Each of the cabinet's two lower doors must stop at 105° open. Design the link that stops it; 60 a year, the same piece for left and right.

Measure from the door's hinge axis, with the door shut. A pivot screw on the door sits 130 mm toward the free edge and 9 mm to the rear. A fixed screw on the cabinet sits 194 mm toward the free edge and 15 mm to the rear. Both have a 12 mm brass shoulder, and between washer and head there is 2.6 mm of height, at the same level on both. With the door shut, nothing may reach further than 300 mm from the pivot. The door shuts against its own stop, not against this link.

Worst load: somebody leans on the open door's edge with 100 N. At a 502 mm lever against the link's 93.5 mm, that is 540 N of pull. Solvent vapour, no lubrication.

The distance between the two screws is 64.3 mm with the door shut and 261.5 mm at 105°. A flat bar with a pivot hole and one long slot covers that, and needs no bends.

I cut it by laser from 2 mm stainless 304 sheet, which leaves 0.6 mm of play in the 2.6 mm height. Hole and slot are 12.6 mm wide for the 12 mm shoulders. The slot's end centres lie 61.3 and 261.2 mm from the pivot: the near end keeps 3 mm in hand so that the door reaches its own stop first, and the far end stops the swing.

The bar is 24 mm wide, so 5.7 mm stands on each side of the slot. The pull gives 540 / (2 x 5.7 x 2) = 24 MPa there. Round ends leave 7.7 mm beyond hole and slot. With the door shut the bar reaches 275 mm from the pivot. It is passivated after cutting.

CAD program (build123d, mm):

```python
"""Door stay. The origin is its pivot on the door; the slot's far end stops the door."""

from math import dist
from build123d import *

RIB = 15
DOOR_T = RIB
HINGE_X = 504
HINGE_Y = 21
DOOR_SWING = 105  # until the stay holds it
BRACKET_T = 2
STAY_BLOCK, STAY_W, STAY_T, STAY_PLAY = (50, 30, 25), 24, BRACKET_T, 0.6
SHOULDER_D = 12
STAY_PIVOT, STAY_GUIDE = (HINGE_X - 130, DOOR_T + STAY_BLOCK[1] / 2), (310, 36)
STAY_OPEN = Vector(HINGE_X, HINGE_Y) + (Vector(STAY_PIVOT) - Vector(HINGE_X, HINGE_Y)).rotate(Axis.Z, DOOR_SWING)
STAY_SLOT = (dist(STAY_PIVOT, STAY_GUIDE) - 3, (STAY_OPEN - Vector(STAY_GUIDE)).length - STAY_PLAY / 2)  # the centres of its ends, from the pivot

near, far = STAY_SLOT
with BuildPart() as p:
    with BuildSketch():
        with Locations((far / 2, 0)):
            SlotCenterToCenter(far + 2 * STAY_T, STAY_W)
        Circle((SHOULDER_D + STAY_PLAY) / 2, mode=Mode.SUBTRACT)
        with Locations(((near + far) / 2, 0)):
            SlotCenterToCenter(far - near, SHOULDER_D + STAY_PLAY, mode=Mode.SUBTRACT)
    extrude(amount=STAY_T)

result = p.part
```
